A drone's front left arm is a hollow shell, open below at z 28, and this part closes it down to z 24 over the wires. From the motor's axis at ground level (x outward, y aft), the root ends at x -87 between y -18 and 22.5, and rests in a socket with a rib 1.6 mm wide and 1.2 high at y -0.25, reaching to x -81. A cable plug 14 mm wide sits in the root's end, centred at y 2.25, with its underside at z 25.75. M2.5 bolts pass at x -82, y -11.3 and 15.8, into 6.3 mm bosses of the shell that end at z 25.6. The shell has 4.6 mm screw bosses ending at z 27, at (-61.6, -7) and (-39.5, 0), and two windows to be matched. Below hangs a speed controller board, top face z 22.2, in a foot tray with its rim at z 23.9 and inner sides at y ±10.6. Screws at x -17.3 and 8.3 pass up through both into the shell, and six wires rise at x -14 to -4. A 27 mm lens sits in the leading edge at x -33. The arm carries 5 N upward at the motor, plus landings. 20,000 are made a year.

An open shell twists easily, so the cover has to work as the lower half of a box beam. I mould it in glass-filled nylon, PA6-GF30, for stiffness, with a 1.6 mm wall and the shell's windows.

Its two screws sit in wells, so nothing stands out below. Around each, a tapered seat 1 mm deep takes the shell's boss with 0.12 mm of play, which lines up the edges and carries shear past the screws.

A 21 by 18.8 mm opening over the controller passes its six wires. Two bosses reach down to z 22.2 and press on the board, so the foot's screws clamp it without a bracket. Four tapered pegs drop inside the tray's rim and locate the foot sideways and inward; outward, only its screws hold it, to within 0.15 mm. The tray reaches in to x -27, under the outer window, so a 3.5 mm strip of the board lies open to rain and cut grass from above. I ask the board's designer to have it lacquered before it is fitted: all but its pads at first, then the pads too, once the wires are soldered on, since water can creep to them from the strip.

At the root, a slot 2 mm wide passes the socket's rib. Since the rib is off the socket's middle, an arm with its slot elsewhere won't go in.

The root's end wall meets the floor in a 0.8 mm round, and the shell's bolt bosses come within 0.2 mm of that wall. Left whole, the round would foul them by up to 0.25 mm and hold the cover off, so I cut it away to a flat at z 25.6, 6.6 mm across, about each bolt hole. The corner is still 1.3 mm thick there.

The model, in build123d:

```python
"""Front left arm cover."""

import math
from functools import cache
from build123d import *

ROTOR_X, ROTOR_Y = 95, 81
WALL = 1.6
DRAFT, LOW_DRAFT, NOTCH_DRAFT = 1.5, 0.6, 3
BOSS_D = 4.6
CLEAR = {2: 2.3, 2.2: 2.5, 2.5: 2.9}
PILOT_L, PILOT_PLAY, LEAD_IN = 1, 0.12, 10  # screw bosses that locate one half in the other: length, play, angle of their seat
ARM_BOTTOM = 24
SEAM = 28
ARM_EDGE = 2.4
ARM_FLOOR = ARM_BOTTOM + WALL
TONGUE_X, COLLAR_X = 8, 23
ROOT, MOUTH = TONGUE_X - ROTOR_X, COLLAR_X - ROTOR_X
TONGUE = {-1: (-18, 22.5), 1: (-27, 17)}  # leading and trailing edge of the front and the rear root
ARM_OUTLINE = {
    -1: [(ROOT, -18, 3), (2.5, -18, 24), (24.5, 3, 8), (19.5, 12.5, 5), (MOUTH + 4, 22.5, 30), (ROOT, 22.5, 3)],
    1: [(ROOT, -27, 3), (MOUTH + 4, -27, 30), (3, -17.2, 24), (25, 3.5, 8), (19.5, 12.5, 5), (MOUTH + 4, 17, 30), (ROOT, 17, 3)],
}
ARM_WINDOWS = {
    -1: [[(-58, -10, 2), (-36, -10, 1.2), (-52, 10, 1.5), (-58, 10.5, 2)], [(-42, 9, 1.2), (-27, -9.5, 1.5), (-21.5, -9.5, 2), (-21.5, 7.5, 2)]],
    1: [[(-65, -14, 2), (-52, -13, 2), (-37, 8, 1.2), (-65, 9.5, 2)], [(-44, -11.5, 1.2), (-21.5, -9.5, 2), (-21.5, 6, 2), (-29, 6.5, 2)]],
}
BOLT_X = 13
BOLT_SPAN = 27
BOLT_SEAT_D = 6.6  # flats in the root's inner round, for the shell's bolt bosses
PLUG_W = 14
COVER_SCREWS, COVER_BOSS_D = {-1: [(-61.6, -7), (-39.5, 0)], 1: [(-56, 12.7), (-36.9, 2.3)]}, 6.6  # they close the truss into a box
KEY_Y = {-1: -2.5, 1: 5.5}
KEY_L = 6
KEY_W = 1.6
LOOP_NOTCH = (0, -16.7, 5.4, 7)  # for a rear motor's leads: x, y, width, length
LIGHT_X = 62
LENS_L = 27
LENS_T = 1.7
FOOT_SCREWS = [(-17.3, 0), (8.3, 0)]
FOOT_PEGS = [(x, k * y) for x, y in ((-18, 9.5), (8.8, 7.3)) for k in (1, -1)]  # on the cover, inside the tray's rim
ESC_Z, ESC_T = 21.2, 1
COVER_OPENING = [(-15.4, -9.4, 1), (5.6, -9.4, 2), (5.6, 9.4, 2), (-15.4, 9.4, 1)]


def tan(degrees):
    return math.tan(math.radians(degrees))


def box_corners(u0, u1, v0, v1, radius=0):
    return [(u0, v0, radius), (u1, v0, radius), (u1, v1, radius), (u0, v1, radius)]


def centred(u, v, width, length, radius=0):
    return box_corners(u - width / 2, u + width / 2, v - length / 2, v + length / 2, radius)


def neighbours(corners):
    """Each corner with its radius, and the unit ways into it and out of it."""
    spots = [Vector(u, v) for u, v, _ in corners]
    return [(p, c[2], (p - a).normalized(), (b - p).normalized()) for c, a, p, b in zip(corners, spots[-1:] + spots, spots, spots[1:] + spots[:1])]


def inset(corners, by):
    """The outline moved inward all round; outward if by is negative."""
    sense = math.copysign(1, sum(a[0] * b[1] - a[1] * b[0] for a, b in zip(corners, corners[1:] + corners[:1])))
    moved = []
    for p, radius, into, out in neighbours(corners):
        q = p + Vector(-into.Y - out.Y, into.X + out.X) * (sense * by / (1 + into.dot(out)))
        bulge = math.copysign(1, into.cross(out).Z * sense)
        moved.append((q.X, q.Y, radius and max(radius - by * bulge, 0.2)))
    return moved


def outline(corners, level=0, plane=Plane.XY):
    """A sketch of the outline, at that level over the plane."""
    with BuildSketch(plane.offset(level)) as sketch:
        with BuildLine():
            ends = []
            for p, radius, into, out in neighbours(corners):
                leg = radius * math.tan(math.acos(into.dot(out)) / 2)
                ends.append((p - into * leg, p + out * leg))
                if radius:
                    TangentArc(*ends[-1], tangent=into)
            for (_, a), (b, _) in zip(ends, ends[1:] + ends[:1]):
                Line(a, b)
        make_face()
    return sketch.sketch.face()


def drafted(corners, start, end, draft=DRAFT, plane=Plane.XY):
    """The two sketches of a drafted block: the outline at start, and what the draft leaves of it at end."""
    shrink = abs(end - start) * tan(draft)
    corners = [(u, v, max(radius, shrink + 0.35)) for u, v, radius in corners]
    return [outline(corners, start, plane), outline(inset(corners, shrink), end, plane)]


def peg(u, v, diameter, start, end, draft=LOW_DRAFT, plane=Plane.XY):
    """A round boss or core pin: that diameter at start, narrowing toward end."""
    narrow = diameter - 2 * abs(end - start) * tan(draft)
    base = Plane(plane.from_local_coords((u, v, start)), plane.x_dir, plane.z_dir * math.copysign(1, end - start))
    if not draft:
        return Solid.make_cylinder(diameter / 2, abs(end - start), base)
    return Solid.make_cone(diameter / 2, narrow / 2, abs(end - start), base)


def pilot_seat(x, y, play=PILOT_PLAY):
    """The tapered seat, under the seam, of a boss of the upper half."""
    return peg(x, y, BOSS_D + play, SEAM - PILOT_L, SEAM, -LEAD_IN)


def at_level(shape, level, axis=Axis.Z):
    return shape.edges().filter_by(lambda e: all(abs((e @ t).dot(axis.direction) - level) < 1e-4 for t in (0, 0.4, 1)))


def socket_y(end):
    """The middle of the front (-1) or rear (1) arm sockets."""
    return end * ROTOR_Y + sum(TONGUE[end]) / 2


def bolts(end):
    return [(side * BOLT_X, socket_y(end) + k * BOLT_SPAN / 2) for side in (1, -1) for k in (1, -1)]


def arm_bolts(end):
    return [(x - ROTOR_X, y - end * ROTOR_Y) for x, y in bolts(end) if x > 0]


LIGHT_IN_ARM = Location((LIGHT_X - ROTOR_X, TONGUE[-1][0], 0))
LENS_NOTCH = box_corners(-LENS_L / 2 - 0.35, LENS_L / 2 + 0.35, -1.5, LENS_T + 0.35)


def notch(corners, rim, bottom, place=Location()):
    """An opening in a wall that is open toward the seam."""
    with BuildPart() as opening:
        loft([place * section for section in drafted(corners, rim, bottom, NOTCH_DRAFT)], ruled=True)
    return opening.part


def arm_notches(end, rim, face):
    """Ways for the plug, and for the lens or the rear motor's leads."""
    way = math.copysign(1, face - rim)
    plug = notch(centred(ROOT, sum(TONGUE[end]) / 2, 2 * WALL + 1.6, PLUG_W + 0.5), rim, face - way * WALL)
    if end < 0:
        return [plug, notch(LENS_NOTCH, rim, face + way * 0.5, LIGHT_IN_ARM)]
    return [plug] + [notch(centred(*LOOP_NOTCH), rim, face + 0.5)] * (way > 0)


def arm_room(end, rim, face, wall=WALL):
    """The room inside half a truss, from the seam to that far under its outer face."""
    inner = face - math.copysign(wall, face - rim)
    with BuildPart() as room:
        loft(drafted(inset(ARM_OUTLINE[end], wall), rim, inner), ruled=True)
        fillet(at_level(room.part, inner), ARM_EDGE - wall)
        for window in ARM_WINDOWS[end]:
            loft(drafted(inset(window, -wall), inner, rim), ruled=True, mode=Mode.SUBTRACT)
    return room.part


@cache
def arm_half(end, rim, face):
    """The hollow truss between its rim at the seam and its outer face."""
    with BuildPart() as half:
        loft(drafted(ARM_OUTLINE[end], rim, face), ruled=True)
        fillet(at_level(half.part, face), ARM_EDGE)
        for window in ARM_WINDOWS[end]:
            loft(drafted(window, face, rim), ruled=True, mode=Mode.SUBTRACT)
        flat = half.faces().filter_by(Plane.XY).sort_by_distance((0, 0, face))[0]
        fillet([e for wire in flat.inner_wires() for e in wire.edges()], 1)
        add([arm_room(end, rim, face), *arm_notches(end, rim, face)], mode=Mode.SUBTRACT)
    return half.part


def cover_wells(end):
    return [peg(x, y, 4.1, ARM_BOTTOM, ARM_FLOOR, 3) for x, y in COVER_SCREWS[end]]


@cache
def arm_cover(end):
    """The wire cover under a left arm."""
    with BuildPart() as cover:
        add(arm_half(end, SEAM, ARM_BOTTOM))
        extrude(outline(COVER_OPENING, ARM_BOTTOM), WALL, mode=Mode.SUBTRACT)
        add([peg(x, y, BOSS_D, ARM_BOTTOM, ESC_Z + ESC_T) for x, y in FOOT_SCREWS])
        add([peg(x, y, CLEAR[2], ESC_Z + ESC_T, ARM_FLOOR, 0) for x, y in FOOT_SCREWS], mode=Mode.SUBTRACT)
        add([peg(x, y, CLEAR[2.5], ARM_BOTTOM, ARM_FLOOR, 0) for x, y in arm_bolts(end)], mode=Mode.SUBTRACT)
        add([peg(x, y, BOLT_SEAT_D, ARM_FLOOR + 1, ARM_FLOOR - 0.02) for x, y in arm_bolts(end)], mode=Mode.SUBTRACT)  # a hair under the floor, to leave no feather edge

        # Seats for the shell's bosses with their sunk screws, pegs for the foot, and the slot for the socket's key
        add([peg(x, y, COVER_BOSS_D, ARM_FLOOR, SEAM) for x, y in COVER_SCREWS[end]])
        add(cover_wells(end) + [pilot_seat(x, y) for x, y in COVER_SCREWS[end]], mode=Mode.SUBTRACT)
        add([peg(x, y, CLEAR[2], ARM_FLOOR, SEAM, 0) for x, y in COVER_SCREWS[end]], mode=Mode.SUBTRACT)
        add([peg(x, y, 2.2, ARM_BOTTOM + 0.5, ARM_BOTTOM - 1, LEAD_IN) for x, y in FOOT_PEGS])
        extrude(outline(centred(ROOT, sum(TONGUE[end]) / 2 + KEY_Y[end], 2 * KEY_L + 0.6, KEY_W + 0.4), ARM_BOTTOM), WALL + 0.5, mode=Mode.SUBTRACT)
    return cover.part


result = arm_cover(-1)
```
